A prosthetic hand opens its outer finger joints by springs, and this is the right-hand one of each joint's pair. There are nine in a hand, so 900 a year.

Datum: the joint's pin axis (mm).
- It sits in a round pocket of radius 4.55, 3.0 deep, round an arbor of radius 3.4. The next part's face is 0.4 beyond the pocket's mouth.
- The fixed leg lies in a slot 6.5 long, against a face 4.35 behind the pin.
- The moving leg points the opposite way when the joint is open, and bears on a wall 4.35 behind the pin that begins 6 from it at a finger's middle joint, and 7.4 from it at a finger's end joint. In the thumb the leg goes into a hole of 1.3 diameter, which begins nearer the pin. There is room for 10.7.
- Torque: at least 5 N mm open, at most 16 N mm after closing by 90°.
- Closing must wind the coil tighter.
- Dry use, but touched by damp hands.

Torque and pocket between them settle the wire. I take 0.5 mm stainless 301, with five turns at a mean radius of 4.1 mm once it is fitted. The rate is 185,000 × 0.5⁴ / (64 × 8.2 × 5) = 4.4 N mm per radian. Fitted with 85° of preload, it gives 6.5 N mm open and 13.5 N mm when closed by 90°. The wire then sees about 1,150 MPa, high but within what hard-drawn 301 carries.

In the open joint the legs point opposite ways. A spring wound to that shape has no preload, and gives 0 N mm open where 5 is needed. So the program draws the free shape, which is the one to wind: 4.76 turns at a mean radius of 4.3 mm, with the legs 95° apart instead of 180°. That coil just fills the pocket, and its fixed leg stands 0.2 mm too far back for its face, so the spring is wound up by its 85° as it goes in.

Winding tighter shrinks the coil. As the joint closes by 90°, its inside falls from 7.7 to about 7.3 mm, still clear of the 6.8 mm arbor. The turns stand 0.05 mm apart when free and 0.02 mm when fitted, and the coil is 3.1 mm long. Over the last 18° of closing they touch, but don't bind, as the coil has room to grow by 0.03 mm. It stands a little out of the pocket, within the 0.4 mm gap.

Both legs are straight and need no hooks, because faces hold them. The fixed one is 6 mm long. The moving one is 10 mm, which gives it 4 mm on its wall at a finger's middle joint and 2.6 mm at its end joint.

The part in CadQuery (millimetres):

```python
"""Return spring, drawn free, as it is wound, with the pin along x. Fitted in the open joint, its long leg is turned by 85 degrees, from near +y to +z."""

import cadquery as cq

WIRE = 0.5
RADIUS = 4.1
TURNS = 5
SHORT = 6
LONG = 10
PRELOAD = 85
COIL_GAP = 0.02

hand = 1

pitch = WIRE + COIL_GAP
coil_length = TURNS * pitch
# The sizes above are the fitted coil's. Free, each turn falls short of a full one by its share of the preload, and is wider for it
back = PRELOAD / TURNS
share = 1 - back / 360

axis = cq.Plane(origin=(0, 0, 0), xDir=(0, 1, 0), normal=(hand, 0, 0))
coil = cq.Wire.makeHelix(pitch / share, pitch, RADIUS / share, lefthand=hand < 0).moved(axis.location)
wire = cq.Workplane(cq.Plane(origin=coil.startPoint(), normal=coil.tangentAt(0))).circle(WIRE / 2)
section = wire.val()
turn = wire.sweep(coil, isFrenet=True).val()

part = cq.Workplane(obj=cq.Solid.extrudeLinear(section, [], cq.Vector(0, 0, -SHORT)))
for k in range(TURNS):
    part = part.union(cq.Workplane(obj=turn.moved(cq.Location((hand * k * pitch, 0, 0), (1, 0, 0), -k * back))))

end = cq.Location((hand * coil_length, 0, 0), (1, 0, 0), -PRELOAD)
long_leg = cq.Solid.extrudeLinear(section, [], cq.Vector(0, 0, LONG)).moved(end)

result = part.union(cq.Workplane(obj=long_leg))
```
